The operator steers a sack gripper by a bent tube handle, and it must come off for repair. On each side of the gripper, the handle's tube, 18 across, runs along the housing's flat wall with a gap of 5 mm. Your part ties tube to wall. Measure from the tube's rear end and its axis: the wall has two M8 threads at 24 and 64 forward, both 31 above the axis. The operator may push with 100 N at the upright grip, 250 forward of the tube's end. Bolt heads need room for a socket. The part stays on the handle when this is taken off. Both sides use the same piece, which makes 240 a year.

The gap between tube and wall is 5 mm, so a flat plate of that thickness fills it and brings the handle flush to the housing. It is laser cut from S235 and welded to the tube along its length. A flat piece turned over serves the other side.

The push acts 206 ahead of the bolts' middle. Shared by two plates that is 10 N m each, or about 260 N on each bolt at 40 spacing. The push itself adds 25 N on the front bolt, which makes about 280 N, and M8 hardly notices that.

The plate is 100 long at its foot and 60 high. It reaches 12 below the tube's axis, so the tube can be welded above and below, and 48 above it, which leaves 17 over the bolts' centres. The holes are 9, with 1 mm of play for a handle that was bent and welded. The front edge leans back by 14, and the corners are rounded to 5.

The part in FreeCAD (millimetres):

```python
"""Handle plate. x = 0 is the upright grip's axis, so the tube's rear end is at x = -250; y is the height over the tube's axis."""

import FreeCAD as App
import Part
from FreeCAD import Vector

SHEET = 5
HANDLE_PLATE, HANDLE_BOLTS, HANDLE_BOLT_Z = (-252, -152, -12, 48), (-226, -186), 31


def outline(points):
    corners = [Vector(x, y, 0) for x, y in points]
    return Part.Face(Part.makePolygon(corners + corners[:1]))


left, right, low, high = HANDLE_PLATE
face = outline([(left, low), (right, low), (right - 14, high), (left, high)])
plate = face.extrude(Vector(0, 0, SHEET))
plate = plate.makeFillet(5, [e for e in plate.Edges if e.BoundBox.ZLength > SHEET / 2])
for x in HANDLE_BOLTS:
    plate = plate.cut(Part.makeCylinder(4.5, SHEET + 2, Vector(x, HANDLE_BOLT_Z, -1)))

result = plate
Part.show(result)
```
